Last but one in a micro servo's train, this gear is driven by a 9-tooth pinion and drives the output wheel, slowing by 26 to 9 at each mesh. It turns on a fixed 0.8 mm pin, between another gear's hub at height 0 and a ceiling at 3.75 mm. Both neighbours share an axis 4.4 mm away and have teeth of module 0.25 and 20 degrees: the pinion from -0.45 to 1.5 mm, shifted by +0.55 with an addendum of 0.85 modules, and the 26-tooth output wheel from 1.65 to 3.65 mm, shifted by -0.45 with 1.15; the output wheel may sink 0.1 mm. The worst output torque is 0.165 N m, the speed about 360 rpm in grease, and 100,000 are made a year.

At 0.165 N m the output wheel pushes back with 165 / 3.27 = 50 N. On 1.9 mm of shared face, with a form factor of 0.3, the pinion's roots see 50 / (1.9 × 0.25 × 0.3) = 350 MPa. That calls for steel: 42CrMo4, metal injection moulded with its teeth, reamed and hardened.

The 26-tooth wheel is 1.2 mm thick and sits low, 0.4 mm under the output wheel. The 9-tooth pinion rises from it over 2.3 mm. Its root is 1.825 mm across, which leaves 0.5 mm of steel round the 0.82 mm bore.

A 1.4 mm hub stands 0.1 mm above the pinion, so the tooth ends do not rub on the ceiling, and the whole gear is 3.6 mm high. The wheel is cored 0.6 mm deep from below, between a 2.4 mm hub and the rim. This saves mass away from the loaded pinion and evens out the sections for sintering.

The model, in build123d:

```python
"""Fourth gear, from its wheel's underside up; that is drawn 0.05 mm above the brief's height 0, within the end play. WHEEL_4_Z and OUTPUT_Z are heights in the whole servo."""

import math
from build123d import *

LEAD_IN = 0.1
FINE, COARSE = 0.2, 0.25  # modules
PRESSURE_ANGLE = 20
THINNING = {FINE: 0.015, COARSE: 0.01}  # off each tooth: 0.55 degrees of backlash at the output
TOOTH_DEPTH, ROOT_FILLET = 2.25, 0.3  # in modules, like shifts and addenda
PINION_TEETH = 9
FINE_PINION = dict(module=FINE, teeth=PINION_TEETH, shift=0.55, addendum=0.85)
COARSE_PINION = {**FINE_PINION, "module": COARSE}
WHEEL_4 = OUTPUT_WHEEL = dict(module=COARSE, teeth=26, shift=-0.45, addendum=1.15)
WIDE_FACE = 1.2
OUTPUT_FACE = 2.0
HUB_D = 1.4
HUB_H = 0.1
WEB_HUB_D, WEB_RIM = 2.4, 0.45  # the wheels are cored from below
WHEEL_4_Z = 17.6
OUTPUT_Z = 19.2
OUTPUT_TOP = OUTPUT_Z + OUTPUT_FACE
PIN_D = 0.8
RUNNING_PLAY = 0.02
LOW = (Align.CENTER, Align.CENTER, Align.MIN)


def level(z):
    return Plane.XY.offset(z)


def funnel(at, d, z, wider, deep):
    """The lead-in of a bore of diameter d whose mouth looks down at z."""
    with BuildPart() as cone:
        with Locations((*at, z)):
            Cone(d / 2 + wider, d / 2, deep, align=LOW)
    return cone.part


def tip_d(gear):
    return gear["module"] * (gear["teeth"] + 2 * (gear["shift"] + gear["addendum"]))


def root_d(gear):
    return tip_d(gear) - 2 * TOOTH_DEPTH * gear["module"]


def gear_outline(gear, z=0):
    """Involute spur teeth with rounded roots at height z, the first on +x."""
    module, teeth, alpha = gear["module"], gear["teeth"], math.radians(PRESSURE_ANGLE)
    pitch_r, root_r, tip_r = module * teeth / 2, root_d(gear) / 2, tip_d(gear) / 2
    base_r = pitch_r * math.cos(alpha)
    thickness = module * (math.pi / 2 + 2 * gear["shift"] * math.tan(alpha)) - THINNING[module]
    blend = ROOT_FILLET * module
    blend_angle = math.asin(blend / (root_r + blend))

    def half_angle(r):
        rolled = math.acos(min(base_r / r, 1))
        return thickness / (2 * pitch_r) + math.tan(alpha) - alpha - math.tan(rolled) + rolled

    def polar(r, angle):
        return r * math.cos(angle), r * math.sin(angle)

    radii = [base_r + (tip_r - base_r) * share for share in (0, 0.1, 0.3, 0.6, 1)]
    foot_angle = half_angle(base_r) + blend_angle
    with BuildLine() as tooth:
        flanks = {side: [polar(r, side * half_angle(r)) for r in radii] for side in (-1, 1)}
        for side, flank in flanks.items():
            Spline(flank)
            stem = Line(flank[0], polar((root_r + blend) * math.cos(blend_angle), side * half_angle(base_r)))
            TangentArc(stem @ 1, polar(root_r, side * foot_angle), tangent=stem % 1)
        ThreePointArc(flanks[-1][-1], (tip_r, 0), flanks[1][-1])
        ThreePointArc(polar(root_r, foot_angle), polar(root_r, math.pi / teeth), polar(root_r, 2 * math.pi / teeth - foot_angle))
    with BuildSketch(level(z)) as outline:
        make_face([edge.rotate(Axis.Z, k * 360 / teeth) for k in range(teeth) for edge in tooth.edges()])
    return outline.sketch


TOP_4 = OUTPUT_TOP - WHEEL_4_Z
GEAR_4 = dict(wheel=WHEEL_4, face=WIDE_FACE, pinion=COARSE_PINION, toothed=(WIDE_FACE, TOP_4 - HUB_H), top=TOP_4, hub_d=HUB_D, shaft=PIN_D, cored=WIDE_FACE / 2)


def gear_skin(gear):
    """Wheel, pinion and hub in one piece."""
    start, end = gear["toothed"]
    with BuildPart() as skin:
        extrude(gear_outline(gear["wheel"]), amount=gear["face"])
        extrude(gear_outline(gear["pinion"], start), amount=end - start)
        Cylinder(gear["hub_d"] / 2, gear["top"], align=LOW)
    return skin.part


gear = GEAR_4

bore, foot = gear["shaft"] + RUNNING_PLAY, min(gear["toothed"][0], 0)
with BuildPart() as part:
    add(gear_skin(gear))
    if gear["cored"]:
        with BuildSketch():
            Circle(root_d(gear["wheel"]) / 2 - WEB_RIM)
            Circle(WEB_HUB_D / 2, mode=Mode.SUBTRACT)
        extrude(amount=gear["cored"], mode=Mode.SUBTRACT)
    Hole(bore / 2)
    add(funnel((0, 0), bore, foot, LEAD_IN, LEAD_IN), mode=Mode.SUBTRACT)

result = part.part
```
